- White trim ring around a robot's body, between a collar below and doors and panels above.
- Datum: the top of an aluminium deck, in the body's middle; x right, y rearward.
- Body outline: 416 × 490, front and rear R1500, corners R80.
- The collar's rim ends 2 above the deck; the side panels begin at 10.6.
- Screws of 3.5 mm go down through the deck at (±100, −168), (±186, 50) and (±85, 195).
- These pass through it:
  - uprights, 20 square, at (±155, −55 and 110)
  - tabs 24 × 4 at (±185, 156), 30 × 4 at (±125, 216) and 116 × 4 at (0, 157); the first four carry nuts 2 proud of their front faces, and the ring is lowered over them
  - cables, 140 × 44, at (0, 183)
  - panel tongues 40 long and 2.5 thick at (±200, −120), reaching down to 5.6
- Carries wiping hands. The front edge of a loaded compartment also touches its top, at y −188; screws to the frame share that load, but up to 60 N may reach the ring.
- 3,000 a year.

There are only 8.6 mm between collar and panels, so this is a shallow lid: a 3 mm top with a rim turned down. It runs from 2.6 to 10 mm above the deck and leaves a 0.6 mm seam at both sides. The outer face leans 0.2 mm for draft and its top edge is rounded to 1.5 mm.

One large window, 338 × 310 mm, takes all four uprights with 4 mm to spare at the sides, and the middle tab. Smaller openings pass the other tabs, cables and tongues. Those for the rear tabs leave 2 mm in front, just what the nuts take up, so the ring is held 1 mm forward while it is lowered past them.

Six round wells stand on the deck and carry the ring at the right height. Each has a 3 mm floor for the screw, whose head then lies about 4 mm below the top, out of the way of a cloth.

Two of the wells stand 20 mm behind the compartment's edge and pass its share down to the deck; how far the top sags between them is to be tested. ABS suits such a light load, and it comes in the same white as its neighbours. Moulding forms the wells and all the openings at once.

The model, in FreeCAD:

```python
"""Sill; z counts from the floor, so the deck's top, the brief's datum, is at z = 273."""

import math
import FreeCAD as App
import Part
from FreeCAD import Vector

WIDTH, DEPTH = 416, 490
CROWN, CORNER = 1500, 80  # radii of front and rear, and of the corners, in plan
WALL, SEAM = 3, 0.6
BOSS_DRAFT = 1
SILL_Z = 275
SILL_TOP = 283
JAMB_Y = 161
JAMB_X = 199
TONGUE_Y, TONGUE = -120, (40, 2.5, 5)  # side panels' tongues: place along y; length, thickness and depth
CASTOR_H = 93
PLATE_T = 3
POST_L = 85
DECK_Z = CASTOR_H + PLATE_T + POST_L
DECK_TOP = DECK_Z + PLATE_T
TRUNK_Y, TRUNK_SLOT = 183, (140, 44)
CARGO_Z = DECK_TOP + POST_L
CARGO_T = 4
CARGO_TOP = CARGO_Z + CARGO_T
PROFILE = 20
UPRIGHT_X = 155
SIDE_TAB_X, SIDE_TAB_Y, REAR_TAB_X, REAR_TAB_Y = 185, JAMB_Y - WALL, 125, 218
DOOR_PLATE_T = 4
RAIL_X = UPRIGHT_X + PROFILE / 2 + DOOR_PLATE_T
SIDES = (-1, 1)
BOSS_SLOPE = math.tan(math.radians(BOSS_DRAFT))


def both(*points):
    """Each point on the left and on the right."""
    return [(s * p[0], *p[1:]) for s in SIDES for p in points]


TRIM_SCREWS = both((100, -168), (186, 50), (85, 195))


def rod(place, d, z0, z1):
    return Part.makeCylinder(d / 2, z1 - z0, place + Vector(0, 0, z0))


def taper(place, d0, d1, z0, z1):
    return Part.makeCone(d0 / 2, d1 / 2, z1 - z0, place + Vector(0, 0, z0))


def wells(body, places, length, floor=WALL, screw=4.5):
    """Sunk screw seats; each place is under a seat's floor."""
    body = body.multiFuse([taper(p, 14, 14 + 4 * length * BOSS_SLOPE, 0, length) for p in places])
    for p in places:
        body = body.cut(taper(p, 9.5, 9.5 + 4 * length * BOSS_SLOPE, floor, length + floor))
        body = body.cut(rod(p, screw, 0, floor))
    return body.removeSplitter()


def plan(inset, z):
    """The body's outline from above."""
    cx, hub = WIDTH / 2 - CORNER, CROWN - DEPTH / 2
    turn, r = math.asin(cx / (CROWN - CORNER)), CORNER - inset
    cy = (CROWN - CORNER) * math.cos(turn) - hub
    a, m, b = [(cx + r * math.sin(t), cy + r * math.cos(t)) for t in (turn, math.pi / 4, math.pi / 2)]
    edges = []
    for s in SIDES:
        a0, m0, b0 = [Vector(s * x, s * y, z) for x, y in (a, m, b)]
        a1, m1, b1 = [Vector(-s * x, s * y, z) for x, y in (a, m, b)]
        edges += [
            Part.LineSegment(Vector(s * b[0], -s * b[1], z), b0).toShape(),
            Part.Arc(b0, m0, a0).toShape(),
            Part.Arc(a0, Vector(0, s * (DEPTH / 2 - inset), z), a1).toShape(),
            Part.Arc(a1, m1, b1).toShape(),
        ]
    return Part.Wire(edges)


def column(inset, z0, z1, top_inset):
    return Part.makeLoft([plan(inset, z0), plan(top_inset, z1)], True, True)


def way(x, y, length, width, r=0):
    """An opening through the sill's top, centred on x, y."""
    corner = Vector(x - length / 2, y - width / 2, SILL_TOP - WALL - 1)
    box = Part.makeBox(length, width, WALL + 2, corner)
    if r:
        box = box.makeFillet(r, [e for e in box.Edges if e.BoundBox.ZLength > 1])
    return box


sill = column(0, SILL_Z + SEAM, SILL_TOP, 0.2)
sill = sill.makeFillet(1.5, [e for e in sill.Edges if e.CenterOfMass.z > SILL_TOP - 0.01])
sill = sill.cut(column(WALL, SILL_Z + SEAM, SILL_TOP - WALL, WALL + 0.2))
sill = wells(sill, [Vector(x, y, CARGO_TOP) for x, y in TRIM_SCREWS], SILL_TOP - CARGO_TOP - 1, screw=4)

# ways for uprights, tabs, tongues and trunk
ways = [way(0, 7, 2 * RAIL_X, 310, 6)]
ways += [way(x, y, 40, 12) for x, y in both((SIDE_TAB_X - 6, SIDE_TAB_Y - 2))]
ways += [way(x, y, 34, 8, 2) for x, y in both((REAR_TAB_X, REAR_TAB_Y - CARGO_T / 2))]
ways += [way(x, y, TONGUE[1] + 0.6, TONGUE[0] + 2) for x, y in both((JAMB_X + TONGUE[1] / 2, TONGUE_Y))]
ways += [way(0, TRUNK_Y - 10, TRUNK_SLOT[0], 70, 10)]
sill = sill.cut(ways[0].multiFuse(ways[1:]).removeSplitter())

result = sill.removeSplitter()
Part.show(result)
```
